Fitters reach a robot's screen plugs through an opening in the back of its torso. We want a cover for it that also carries the two loudspeakers.

The opening is 176 mm wide and 154 mm long, with 25 mm corners, in a domed plastic back. Measure from the opening's centre, across and up along the back; depths count inward from the dome's outermost point, along the direction in which the hatch comes off.

Two M4 threads in the frame lie 45 mm to each side, 6 mm below centre, with their faces 26 mm deep. The speakers are 50 mm in diameter and 16 mm high. They sit 56 mm to each side, 42 mm above centre, with their front rims 48 mm deep, and face outward.

The hatch should hide the opening's edge, stay on when leaned against, and let the sound out. 1,000 a year, wiped with damp cloths.

The hatch follows the dome, so it is moulded, in white ABS, 3 mm thick. It lies on top of the back and laps 5 mm over the opening all round. This hides the gap and needs no rebate in the neighbour.

The threads lie deep, so each screw sits in a well: a 13.5 mm boss with a 9 mm bore and a 2.5 mm floor that bears on the frame. A short M4 screw is then enough, and its head is out of sight. A leaning hand presses through the wells on to steel.

Each speaker is bonded to the end of a moulded ring, 48 mm outside with a 46 mm bore. The ring also leads the sound to four slots of 30 × 3 mm in the skin. The speakers come away with the hatch and leave the opening free. Draft thickens the ring's wall from 1 mm at the speaker to about 1.7 mm at the skin. That is 57% of the 3 mm skin; of a 2.5 mm skin it would be 68%, and over about 60% ABS tends to sink visibly. A ring of 51 mm outside would be about 3.2 mm thick at the skin, and sink marks would show on the outside. The 1 mm edge still gives the adhesive about 150 mm², ample for a speaker of some 40 g.

Wells and rings all run along the pull, with draft, so the mould needs no slides. Their roots have a 0.7 mm radius.

CAD program (CadQuery, mm):

```python
"""Back hatch. Laps over the opening's edge, and carries the speakers.
The opening's centre is at y = 36 and the dome's outermost point at z = -162; y runs up along the back, z inward."""

import math
import cadquery as cq

TAPE = 0.1  # gap between the hatch and the back
WALL = 3
WELL_D = 9
WELL_FLOOR = 2.5
CLEAR = 4.5  # clearance holes
ROOT_R = 0.7
TORSO_RISE = 48
TORSO = cq.Plane((0, 0, 1080), (1, 0, 0), (0, -math.cos(math.radians(TORSO_RISE)), math.sin(math.radians(TORSO_RISE))))
COLLAR_EDGE = [(0, -132, 845), (48, -125, 852), (86, -104, 882), (107, -88, 930), (113, -82, 975), (117, -72, 1015), (127, -57, 1053), (145, -36, 1087),
               (161, 0, 1124), (167, 46, 1159), (160, 98, 1192), (134, 150, 1220), (78, 194, 1239), (0, 209, 1245)]  # half of it, from the belly up
BACK_POLE, BACK_FULL = (0, -162), 1.9  # y and z of the dome's outermost point; its fullness
BACK_OPENING, BACK_OPENING_AT, BACK_LAP, BACK_HATCH_T = (176, 154, 25), 36, 5, 3  # service opening: width, length, corner; its place along the torso; its hatch
ARM_CENTRE, ARM_LEAN, ARM_SWING = (228, 27, 1012), 13, 25
SHOULDER_U = -116  # along the upper arm


def pairs(*spots):
    """Each spot on the left, then on the right."""
    return [(side * x, *rest) for x, *rest in spots for side in (1, -1)]


FOOT_T = 6
CORE_AT = -8
RIB_X = 45
BACK_TAB = (30, -136)
SPEAKERS, SPEAKER_W, SPEAKER_D = pairs((56, 78)), -114, 50
UP = cq.Vector(0, 0, 1)


def finer(ring):
    """The same ring with a point between each two."""
    return [q for k, p in enumerate(ring) for q in (p, ((p + ring[(k + 1) % len(ring)]) * 9 - ring[k - 1] - ring[(k + 2) % len(ring)]) / 16)]


def centre(ring):
    return sum(ring, cq.Vector()) / len(ring)


def way(a, b, c):
    """The direction at b of a smooth curve through a, b and c."""
    return ((b - a) / (b - a).Length ** 2 + (c - b) / (c - b).Length ** 2).normalized()


def stepped(ring, inward, up=0.0):
    """A ring that runs anticlockwise, moved inward as seen from above, and up."""
    ways = [way(ring[k - 1], p, ring[(k + 1) % len(ring)]) for k, p in enumerate(ring)]
    return [p + UP.cross(w).normalized() * inward + UP * up for p, w in zip(ring, ways)]


def inset(skin, depth):
    """The skin moved inward, square to itself, by depth."""
    def along(i, j):
        k = min(max(i, 1), len(skin) - 2)
        middle = way(*(skin[n][j] for n in (k - 1, k, k + 1)))
        return middle if k == i else (skin[i][j] - skin[k][j]).normalized() * (2 * (i - k)) - middle

    normals = [[way(ring[j - 1], p, ring[(j + 1) % len(ring)]).cross(along(i, j)).normalized() for j, p in enumerate(ring)] for i, ring in enumerate(skin)]
    sign = math.copysign(1, normals[0][0].dot(centre(skin[0]) - skin[0][0]))
    return [[p + n * (sign * depth) for p, n in zip(ring, row)] for ring, row in zip(skin, normals)]


def flattened(ring):
    middle = centre(ring)
    normal = sum(((a - middle).cross(b - middle) for a, b in zip(ring, ring[1:] + ring[:1])), cq.Vector()).normalized()
    return [p - normal * (p - middle).dot(normal) for p in ring]


def outline(ring):
    return cq.Wire.assembleEdges([cq.Edge.makeSpline(ring, periodic=True, parameters=list(range(len(ring) + 1)))])


def sides(rings, ruled=False):
    """The faces of a loft through rings, without its flat ends."""
    loft = cq.Solid.makeLoft([outline(ring) for ring in rings], ruled)
    return [face for face in loft.Faces() if face.geomType() != "PLANE"]


def cone(start, d, length=70, draft=0.6):
    """A drafted pin that widens from d at start, outward through the back."""
    return cq.Workplane(obj=cq.Solid.makeCone(d / 2, d / 2 + length * math.tan(math.radians(draft)), length, cq.Vector(*start), cq.Vector(0, 0, -1)))


def both_sides(half):
    return finer(half + [cq.Vector(-p.x, p.y, p.z) for p in half[-2:0:-1]])


def shoulder():
    """The beam's left end, in the torso's frame."""
    lean, swing = math.radians(ARM_LEAN), math.radians(ARM_SWING)
    out, down, ahead = cq.Vector(math.cos(lean), 0, math.sin(lean)), cq.Vector(math.sin(lean), 0, -math.cos(lean)), cq.Vector(0, -1, 0)
    upper_arm = cq.Plane(ARM_CENTRE, down * math.cos(swing) + ahead * math.sin(swing), out)
    return TORSO.toLocalCoords(upper_arm.toWorldCoords((SHOULDER_U, 0, CORE_AT - FOOT_T)))


def back_skin():
    """The torso's back, with its crown down; its rings start at the left shoulder, and lose the collar's waist as they close in."""
    collar = both_sides([TORSO.toLocalCoords(cq.Vector(*p)) for p in COLLAR_EDGE])
    rim, pole, skin = stepped(collar, WALL + 0.5, -2), cq.Vector(0, *BACK_POLE), []
    beam_end = shoulder()
    start = min(range(len(rim)), key=lambda k: (rim[k] - beam_end).Length)
    rim = rim[start:] + rim[:start]
    for turn in map(math.radians, (0, 8, 18, 30, 42, 54, 66, 78, 88)):
        wide, deep = math.cos(turn) ** (2 / BACK_FULL) - 0.05 * math.sin(turn) * math.cos(turn), math.sin(turn) ** (2 / BACK_FULL)
        skin.append([cq.Vector(p.x * wide, pole.y + (p.y - pole.y) * wide, p.z + (pole.z - p.z) * deep) for p in rim])
        for _ in range(len(skin)):
            rim = [(rim[k - 1] + p * 2 + rim[(k + 1) % len(rim)]) / 4 for k, p in enumerate(rim)]
    return skin


SKIN = back_skin()


def torso_room(depth):
    """The torso's back as a solid, depth under its skin, in the torso's frame."""
    rings = inset(SKIN, depth)
    rings[-1] = flattened(rings[-1])
    top = [cq.Vector(p.x, p.y, 200) for p in rings[0]]
    ends = [cq.Face.makeFromWires(outline(ring)) for ring in (top, rings[-1])]
    shell = cq.Shell.makeShell(sides([top, rings[0]], ruled=True) + sides(rings) + ends)
    return cq.Workplane(obj=cq.Solid.makeSolid(shell))


BACK_SCREWS = pairs((RIB_X, *BACK_TAB))
BOSS_END = BACK_TAB[1]


def crease(edge):
    """Whether edge is an inside corner: the foot of a ring or boss, or the rim of a well's floor."""
    points = [edge.positionAt(0), edge.positionAt(0.5)]

    def around(spots, low, high):
        return any(all(low < math.hypot(p.x - x, p.y - y) < high for p in points) for x, y, *_ in spots)

    if edge.geomType() == "LINE":
        return False
    if edge.geomType() == "CIRCLE":
        return abs(points[0].z - (BOSS_END - WELL_FLOOR)) < 0.01 and around(BACK_SCREWS, WELL_D / 2 - 0.1, WELL_D / 2 + 0.1)
    return around(SPEAKERS, SPEAKER_D / 2 - 3, SPEAKER_D / 2) or around(BACK_SCREWS, 6.5, 7.5)


width, length, corner = BACK_OPENING
hatch = (
    cq.Workplane("XY", origin=(0, BACK_OPENING_AT, -200))
    .rect(width + 2 * BACK_LAP, length + 2 * BACK_LAP)
    .extrude(160)
    .edges("|Z")
    .fillet(corner + BACK_LAP)
    .intersect(torso_room(-TAPE - BACK_HATCH_T))
    .cut(torso_room(-TAPE))
)

# Bosses and rings end halfway into the hatch
room = torso_room(-BACK_HATCH_T / 2)
for p in BACK_SCREWS:
    hatch = hatch.union(room.intersect(cone(p, WELL_D + 4.5)))

# The rings' walls grow from 1 at the speakers to about 1.7 at the skin, thin enough to leave no sink marks
for x, y in SPEAKERS:
    bore = cq.Solid.makeCone(SPEAKER_D / 2 - 2, SPEAKER_D / 2 - 2.7, 71, cq.Vector(x, y, SPEAKER_W + 0.5), cq.Vector(0, 0, -1))
    hatch = hatch.union(room.intersect(cone((x, y, SPEAKER_W), SPEAKER_D - 2).cut(bore)))

# Screw wells
for x, y, z in BACK_SCREWS:
    hatch = hatch.cut(cone((x, y, z - WELL_FLOOR), WELL_D))

hatch = hatch.edges().filter(crease).fillet(ROOT_R)

screw_holes = (
    cq.Workplane("XY", origin=(0, 0, BOSS_END - 9))
    .pushPoints([(x, y) for x, y, _ in BACK_SCREWS])
    .circle(CLEAR / 2)
    .extrude(10)
)
sound_slots = (
    cq.Workplane("XY", origin=(0, 0, -200))
    .pushPoints([(x, y + dy) for x, y in SPEAKERS for dy in (-12, -4, 4, 12)])
    .slot2D(30, 3)
    .extrude(160)
)

result = hatch.cut(screw_holes).cut(sound_slots)
```
